- Job: joins a wheel's gearmotor, its hub bearings and the steering arm above them on a small field robot. Four a year.
- Datum: the wheel axis and the motor's face; distances run outward from that face.
- Motor: 36 mm face, centring boss 22 mm across and 2.5 mm high, four M3 threads on a 28 mm circle at 45° to the vertical.
- Stack on the boss: spacer 7.9 mm, ball bearing 12 x 21 x 5, spacer 7.9 mm, second bearing. The motor's face must still seat fully.
- Outside the bearings: a lip seal, 19 mm across and 5 mm wide.
- Steering arm: flat underside 19 mm above the axis. It has M4 clearance holes 16 mm to each side at 14 mm, and holes for 3 mm dowels on the centre line at 7 and 21 mm.
- The wheel's driver begins at 36 mm.
- Loads: 400 N rearward at the axis; 50 N sideways at the ground, 85 mm below.
- Sand and wet soil.

The bearings, seal and motor must share one axis, so I mill the carrier from 6061-T6 and bore all their seats in one clamping.

The block is 42 x 38 x 35 mm, which leaves 1 mm to the wheel's driver. From the motor's side come a 22 mm pilot 3 mm deep, a 21 mm bearing bore down to 28.5 mm, and a 19 mm seal bore right through. The step at 28.5 mm stops the outer bearing. Boss and stack add up to 28.3 mm, so 0.2 mm of play lets the motor's face seat.

The motor's screws pass through the whole block, with heads sunk 6 mm in the outer face. They clamp the motor and shut the bearings in together.

The top has two M4 threads and two reamed dowel holes. The 400 N load tips the block with 400 x 19 = 7.6 N m. The top's corners are rounded by 2 mm, so over 35 mm, from the far screw to the opposite edge of the flat, that is about 217 N in the screw. The 50 N at the ground pull 85 + 19 = 104 mm below the top, and tip the block along the axis with 5.2 N m. Both screws hold this over 14 mm, from the motor's face: about 186 N each. Together that is at most about 400 N in one screw. An M4 screw tightened to 1.5 N m clamps with about 1.5 / (0.2 x 0.004) = 1900 N, so the joint stays shut.

The part in CadQuery (millimetres):

```python
"""Motor carrier. Its z runs outward from the motor's face along the wheel axis, and its y points up to the steering arm."""

import math
import cadquery as cq

PITCH = {3: 0.5, 4: 0.7, 5: 0.8, 6: 1.0, 10: 1.5}  # ISO metric coarse threads
CLEAR = {3: 3.4, 4: 4.5, 5: 5.5, 6: 6.6}  # ISO 273 clearance holes
LEAD_IN = 0.4  # chamfer at the mouth of a seat
MOTOR_BOSS = 22
MOTOR_BOSS_H = 2.5
MOTOR_PCD = 28
MOTOR_SCREWS = [(MOTOR_PCD / 2 * math.cos(math.radians(a)), MOTOR_PCD / 2 * math.sin(math.radians(a))) for a in range(45, 360, 90)]
CARRIER_W, CARRIER_H, CARRIER_L, CARRIER_R, CARRIER_LOW_R = 42, 38, 35, 2, 10
CARRIER_CBORE, CARRIER_CBORE_DEEP, PILOT_DEEP = 6, 6, 3
CARRIER_SCREWS = [(-16, 14), (16, 14)]  # in the top face: across, and out from the motor's face
CARRIER_DOWELS = [(0, 7), (0, 21)]
DOWEL_D = 3
DOWEL_IN = 4
BEARING_OD = 21
BEARING_W = 5
SPACER_L = 7.9
STACK_PLAY = 0.2
SEAT_DEEP = MOTOR_BOSS_H + STACK_PLAY + 2 * (SPACER_L + BEARING_W)
SEAL_OD = 19


def pilot_of(d, depth, kind):
    """Diameter and full depth of the drill that goes first."""
    if kind == "tapped":
        return d - PITCH[d], depth + 2 * PITCH[d]
    return d - 0.2, depth + 0.6


def drill(body, holes):
    """Cuts holes down into the top face, with their drill points and the lead-in of reamed ones."""
    for at, size, depth, kind in holes:
        d, deep = pilot_of(size, depth, kind)
        r, mouth = size / 2, LEAD_IN * min(1, size / 8)
        wall = [(r + mouth, 0), (r, -mouth)] if kind == "reamed" else [(r, 0)]
        step = [(r, -depth), (d / 2, -depth), (d / 2, -deep)]
        tool = (
            cq.Workplane("XY", origin=at)
            .polyline([(0, 0), *wall, *step, (0, -deep - 0.3 * d)])
            .close()
            .revolve(360, (0, 0, 0), (0, 1, 0))
        )
        body = body.cut(tool)
    return body


CARRIER_TOP_HOLES = [*[((x, CARRIER_H / 2, z), 4, 8.5, "tapped") for x, z in CARRIER_SCREWS],
                     *[((x, CARRIER_H / 2, z), DOWEL_D, DOWEL_IN + 0.5, "reamed") for x, z in CARRIER_DOWELS]]

pilot, bearing, seal = MOTOR_BOSS / 2, BEARING_OD / 2, SEAL_OD / 2
seats = (
    cq.Workplane("XZ")
    .polyline([(0, 0), (pilot + LEAD_IN, 0), (pilot, LEAD_IN), (pilot, PILOT_DEEP), (bearing + 0.3, PILOT_DEEP), (bearing, PILOT_DEEP + 0.3), (bearing, SEAT_DEEP), (seal, SEAT_DEEP),
               (seal, CARRIER_L - LEAD_IN), (seal + LEAD_IN, CARRIER_L), (0, CARRIER_L)])
    .close()
    .revolve(360, (0, 0, 0), (0, 1, 0))
)
carrier = (
    cq.Workplane("XY")
    .box(CARRIER_W, CARRIER_H, CARRIER_L, centered=(True, True, False))
    .edges("|Z and >Y").fillet(CARRIER_R)
    .edges("|Z and <Y").fillet(CARRIER_LOW_R)
    .cut(seats)
    .faces(">Z").workplane(origin=(0, 0, CARRIER_L))
    .pushPoints(MOTOR_SCREWS)
    .cboreHole(CLEAR[3], CARRIER_CBORE, CARRIER_CBORE_DEEP)
)

result = drill(carrier, CARRIER_TOP_HOLES)
```
